- Holds a ring light over carrier tape, so that a camera looking down through the ring can check each chip.
- Datum: x along the tape from the plane of the light's mounting face; y back from the tape's middle; z up from the tape's underside.
- Ring light: 35 g, to the left of x 0. Its face is 18 wide about y 0, from z 28 to 40, with M3 threads at y ±5, z 34.
- Back plate: its left edge is a face at x 12, from y 46 to 58, with M4 threads at y 52, z 28 and 40.
- Room: cover tape and its guide run just to the right, so nothing may pass x 15 in front of the back plate.
- No movement and no load but the light, its lead and two 4 mm air hoses, which are tied to the top of the arm at y 18. A heated press works nearby.
- Quantity: 60 a year.

Light and back plate face each other across 12 mm, so a straight bar 12 mm thick fits between them and needs no offset. It is 6061, milled from both sides.

The bar is 12 mm high, like the light, and runs from y -10 to the back plate's rear face. A 35 g light weighs 0.34 N; 52 mm from the screws that is 18 N mm. Half a metre of each hose, 9 g in all and 34 mm from the screws, adds 3 N mm, so strength decides nothing here.

The screws set the rest of the shape. The light's two go in from the right, with heads sunk 3 mm. Raised heads would use up all the room toward the cover tape. The back plate's two go in from the left, in counterbores 4.5 mm deep.

Those counterbores are 8 mm wide and 12 mm apart, and so need 20 mm of height. The foot therefore widens to 24 mm, which leaves 2 mm of metal above and below them.

The model, in CadQuery:

```python
"""Light arm. Here x is 110 more than in the brief; y and z are the same."""

import cadquery as cq

CLEARANCE = {3: 3.4, 4: 4.5}  # ISO 273 medium
COUNTERBORE = {3: 6.5, 4: 8}


def span(width, middle=0):
    return middle - width / 2, middle + width / 2


BACK_PLATE = (122, 271), (46, 58)
WALL_Y, WALL_BACK = BACK_PLATE[1]
FOCUS_SCREW = (110, sum(BACK_PLATE[1]) / 2)
LIGHT_Z = (28, 40)
LIGHT_ARM_SCREWS = [(z, FOCUS_SCREW[1]) for z in span(12, sum(LIGHT_Z) / 2)]
LIGHT_SCREWS = [(y, sum(LIGHT_Z) / 2) for y in span(10)]

low, top = LIGHT_Z
left, right = FOCUS_SCREW[0], BACK_PLATE[0][0]

arm = (
    cq.Workplane("YZ", origin=(left, 0, 0))
    .polyline([(-10, low), (34, low), (42, low - 6), (WALL_BACK, low - 6), (WALL_BACK, top + 6), (42, top + 6), (34, top), (-10, top)])
    .close()
    .extrude(right - left)
    .edges(cq.selectors.BoxSelector((left, 33, low - 1), (right, 35, top + 1)))
    .fillet(4)
)

# Clearance holes for screws, with their counterbores
arm = (
    arm.copyWorkplane(cq.Workplane("ZY", origin=(left, 0, 0)))
    .pushPoints(LIGHT_ARM_SCREWS)
    .cboreHole(CLEARANCE[4], COUNTERBORE[4], 4.5)
    .copyWorkplane(cq.Workplane("YZ", origin=(right, 0, 0)))
    .pushPoints(LIGHT_SCREWS)
    .cboreHole(CLEARANCE[3], COUNTERBORE[3], 3)
)

result = arm
```
